Grippers that weigh up to 300 kg with their load bolt to this part, the last moving piece of a palletizing robot. It turns about the vertical.

Datum: the reducer's output face, z toward the tool.

- Reducer: 164 mm spigot round the output; nine M10 threads on a 140 mm circle, 30° apart in three groups of three; one 10 mm hole at radius 56, midway between two threads of a group, for a diamond pin that is pressed into the flange.
- The reducer's case surrounds the rim with a 202 mm mouth, from z = -6 to z = 10.
- Tool face to ISO 9409-1-160-11-M12: eleven M12 and one 12 mm dowel hole on a 160 mm circle, 100 mm pilot 8 mm deep.
- A tube of 72 mm, with a collar 78 mm across and 2.85 mm thick, sits in the centre. The collar faces the reducer.
- An 8 mm zeroing pin, 12 mm long, enters the rim radially at z = 3.5 and stands 0.5 mm proud.
- Load: 2,950 N down, 2.45 kNm peak about the axis.
- Grippers are changed often.
- 400 a year.

Frequent gripper changes wear threads, so the flange is tempered 42CrMo4, turned, drilled and blackened. It is 22 mm thick, which gives the M12 threads 1.8 diameters.

The nine M10 screws come from the tool's side and must not touch the gripper. Their counterbores are 11 mm deep, so the 10 mm heads lie 1 mm below the face, with 11 mm of steel under them. The tool threads stand 15° from the nearest screws, leaving 7 mm between counterbore and thread. At 48 kN each, which takes grade 12.9, the screws hold 9 x 48 x 0.07 x 0.15 = 4.5 kNm by friction, against 2.45.

The outside is 200 mm, 1 mm clear of the case's mouth all round, except at the zeroing pin, where 0.4 mm remains. A lip 3 mm deep centres the flange on the reducer. It also gives the zeroing pin's hole, which reaches past the output face, enough metal. The tube's collar is trapped in a recess 3 mm deep, with 0.15 mm of play, so that the flange seats on the reducer and not on the collar.

The model, in build123d:

```python
"""Tool flange."""

import functools
import math
from collections import namedtuple
from build123d import *

FLIP = Rot(180, 0, 0)
AHEAD = Rot(0, 90, 0)
THREAD_PITCH = {3: 0.5, 4: 0.7, 5: 0.8, 6: 1, 8: 1.25, 10: 1.5, 12: 1.75, 14: 1.5, 16: 2, 18: 1.5, 20: 2.5, 22: 1.5, 24: 3, 25: 1.5}  # M14, M18, M22 and M25 are the fine threads of ports and plugs
TAP_DRILL = {3: 2.5, 4: 3.3, 5: 4.2, 6: 5, 8: 6.8, 10: 8.5, 12: 10.2, 14: 12.5, 16: 14, 18: 16.5, 20: 17.5, 22: 20.5, 24: 21, 25: 23.5}
CLEARANCE = {3: 3.4, 4: 4.5, 5: 5.5, 6: 6.6, 8: 9, 10: 11, 12: 13.5, 16: 17.5, 20: 22, 24: 25}
HEAD = {3: (5.5, 2.5), 4: (7, 3), 5: (8.5, 4), 6: (10, 5), 8: (13, 6), 10: (16, 8), 12: (18, 10), 16: (24, 14), 20: (30, 17)}  # ISO 4762: head, key
LEAD_IN = 1
GROOVE_DEPTH = 2.35
GROOVE_WIDTH = 4
Drilling = namedtuple("Drilling", "at d depth tap tap_depth", defaults=(0, 0))  # runs down the z of its place
PAD_CORNER = 11
DOWEL_D, DOWEL_FIT = 10, 0.02  # tight in the flange, free in the reducer


def z(height):
    return Pos(0, 0, height)


def turn(angle):
    return Rot(0, 0, angle)


def ring_of(count, r, start=0):
    return [turn(start + k * 360 / count) * Pos(r, 0) for k in range(count)]


def on(frame, places, then=Pos()):
    return [frame * place * then for place in places]


def tapped(places, d, depth, under=0):
    return [Drilling(p * z(-under), TAP_DRILL[d], depth + 3 * THREAD_PITCH[d], d, depth) for p in places]


def plain(places, d, depth, over=0):
    return [Drilling(p * z(over), d, depth + over) for p in places]


def counterbored(places, m, depth, through_all):
    """The counterbores and the clearance holes of screws whose heads bear at these places."""
    return plain(places, HEAD[m][0] + 2, 0, depth), plain(places, CLEARANCE[m], through_all)


def dowel_holes(places, d=DOWEL_D):
    return plain(places, d - DOWEL_FIT, d + 1)


FLANGE_GAUGE = 21
GAUGE_GAP = 0.5
NOTCH_PIN_D = 8
NOTCH_PIN_LENGTH = 12


def notch_under(gauge, reach):
    return gauge * z(-reach - GAUGE_GAP)


def notch_holes(places):
    return plain(places, NOTCH_PIN_D, NOTCH_PIN_LENGTH + 1)


Reducer = namedtuple("Reducer", "length case_length flange_from flange_to flange_r body_r bore_r carrier_r crank_r sun_r hollow_r pins "
                                "case_circle case_count case_m out_circle out_count out_step out_m out_depth sunk inner_circle", defaults=(0,))
R4 = Reducer(96, 80, 46, 80, 122, 100, 91, 82, 46, 13, 0, 52, 111, 16, 8, 60, 3, 18, 10, 22, 0, 40)
R5 = Reducer(96, 106, 50, 106, 122, 100, 91, 82, 60, 42, 35, 80, 112, 12, 8, 70, 3, 30, 10, 22, 12)


def output_circle(r):
    outer = [turn(60 + 120 * post + r.out_step * (k - (r.out_count - 1) / 2)) * Pos(r.out_circle, 0) for post in range(3) for k in range(r.out_count)]
    return outer + ring_of(3, r.inner_circle, 60) * bool(r.inner_circle)


def output_dowels(r):
    """The places of a reducer's locating pins. This flange's reducer is R5: its spigot centres the flange, so the one pin is a diamond pin, relieved along the radius, and only clocks it."""
    return on(z(r.length), {R4: ring_of(3, 73, 69), R5: ring_of(1, 56, 45)}.get(r, ring_of(1, r.out_circle)), FLIP)


FLANGE_T = 22
LINER5_D = 72
COLLAR5_D = 78
COLLAR5_T = 3
A5_GAUGE = turn(-120) * Pos(R5.flange_r, 0, R5.length + 3.5) * AHEAD
TOOL_R, TOOL_CIRCLE, TOOL_PILOT, TOOL_PILOT_DEPTH, TOOL_LIP, TOOL_SCREW_SEAT = 100, 160, 100, 8, 3, 11  # ISO 9409-1-160-11-M12
TOOL_HOLES = on(z(FLANGE_T), ring_of(12, TOOL_CIRCLE / 2, 15))
TOOL_COUNTERBORES, TOOL_BOLT_HOLES = counterbored(on(z(TOOL_SCREW_SEAT), output_circle(R5)), R5.out_m, FLANGE_T - TOOL_SCREW_SEAT, TOOL_SCREW_SEAT + 1)
TOOL_DOWEL, TOOL_THREADS = plain(TOOL_HOLES[:1], 12, 14), tapped(TOOL_HOLES[1:], 12, FLANGE_T + TOOL_LIP + 3.5)
TOOL_NOTCH = z(-R5.length) * notch_under(A5_GAUGE, FLANGE_GAUGE)
TOOL_REAMED = [*dowel_holes(on(z(-R5.length), output_dowels(R5))), *notch_holes([TOOL_NOTCH])]
Turned = namedtuple("Turned", "outside bore grooves", defaults=((), ()))


def shaft_step(r, start, end, first=0.5, last=0.5):
    return [*[(r - first, start)] * bool(first), (r, start + first), (r, end - last), *[(r - last, end)] * bool(last)]


def bore_step(r, start, end, first=0.5, last=0.5):
    return [*[(r + first, start)] * bool(first), (r, start + first), (r, end - last), *[(r + last, end)] * bool(last)]


TOOL_FLANGE = Turned(shaft_step(TOOL_R, -TOOL_LIP, FLANGE_T, 1, 1), [*bore_step(R5.carrier_r, -TOOL_LIP, 0, last=0), *bore_step(COLLAR5_D / 2 + 0.5, 0, COLLAR5_T, last=0),
                                                                      *bore_step(LINER5_D / 2, COLLAR5_T, FLANGE_T - TOOL_PILOT_DEPTH),
                                                                      *bore_step(TOOL_PILOT / 2, FLANGE_T - TOOL_PILOT_DEPTH, FLANGE_T, 0, 1)])


def outline(corners):
    """A sketch through (x, y) corners; a third number rounds that corner."""
    turning = sum(a[0] * b[1] - b[0] * a[1] for a, b in zip(corners, [*corners[1:], corners[0]]))
    with BuildSketch() as sketch:
        Polygon(*[corner[:2] for corner in corners[::1 if turning > 0 else -1]], align=None)
        for x, y, *radius in corners:
            if radius:
                fillet(sketch.vertices().sort_by_distance((x, y, 0))[0], radius[0])
    return sketch.sketch


def spun(corners):
    """A solid of revolution about z through (radius, z) corners."""
    with BuildPart() as solid:
        revolve(Plane.XZ * outline(corners), Axis.Z)
    return solid.part


def prism(sketch, start, end, taper=0):
    with BuildPart() as solid:
        extrude(z(start) * sketch, end - start, taper=taper)
    return solid.part


def slab(length, width, height, corner=PAD_CORNER):
    return prism(outline([(x * length / 2, y * width / 2, corner) for x, y in ((-1, -1), (1, -1), (1, 1), (-1, 1))]), 0, height)


def sleeve(inner, outer, start, end):
    return spun([(inner, start), (outer, start), (outer, end), (inner, end)])


def machine(seats=(), pads=(), holes=(), flats=()):
    """Cuts seats, pads, holes and flats out of the part that is being built."""
    cuts = [flat.at * Pos(10, 0) * slab(20, flat.span + 20, 150, 9.9) for flat in flats]
    for seat in seats:
        r, inner, slope = seat.d / 2, seat.island / 2, math.tan(math.radians(seat.lead))
        mouth = [(r, seat.height - LEAD_IN / slope), (r + LEAD_IN + 0.5 * slope, seat.height + 0.5), (inner, seat.height + 0.5)] if seat.fit else [(r, seat.height), (inner, seat.height)]
        cuts.append(seat.at * spun([(inner, 0), (r, 0), *mouth]))
    cuts += [pad.at * slab(*pad[1:]) for pad in pads]
    for cut in cuts:
        add(cut, mode=Mode.SUBTRACT, clean=False)
    if holes:
        add([hole.at * drilled(*hole[1:]) for hole in holes], mode=Mode.SUBTRACT)


@functools.cache
def drilled(d, depth, tap, tap_depth):
    mouth = [(tap / 2, 1), (tap / 2, -tap_depth), (d / 2, -tap_depth)] if tap else [(d / 2, 1)]
    return spun([(0, 1), *mouth, (d / 2, -depth), (0, -depth)])


def lathe(piece):
    """Revolves a turned piece into the part that is being built."""
    bore = piece.bore or [(0, piece.outside[0][1]), (0, piece.outside[-1][1])]
    revolve(Plane.XZ * outline([*piece.outside, *bore[::-1]]), Axis.Z)
    for groove in piece.grooves:
        add(ring_groove(*groove), mode=Mode.SUBTRACT)


def ring_groove(r, middle, way, width=GROOVE_WIDTH, depth=GROOVE_DEPTH):
    return sleeve(*sorted((r - way, r + way * depth)), middle - width / 2, middle + width / 2)


with BuildPart() as flange:
    lathe(TOOL_FLANGE)
    machine(holes=TOOL_COUNTERBORES + TOOL_BOLT_HOLES)
    machine(holes=TOOL_DOWEL + TOOL_THREADS + TOOL_REAMED)

result = flange.part
```
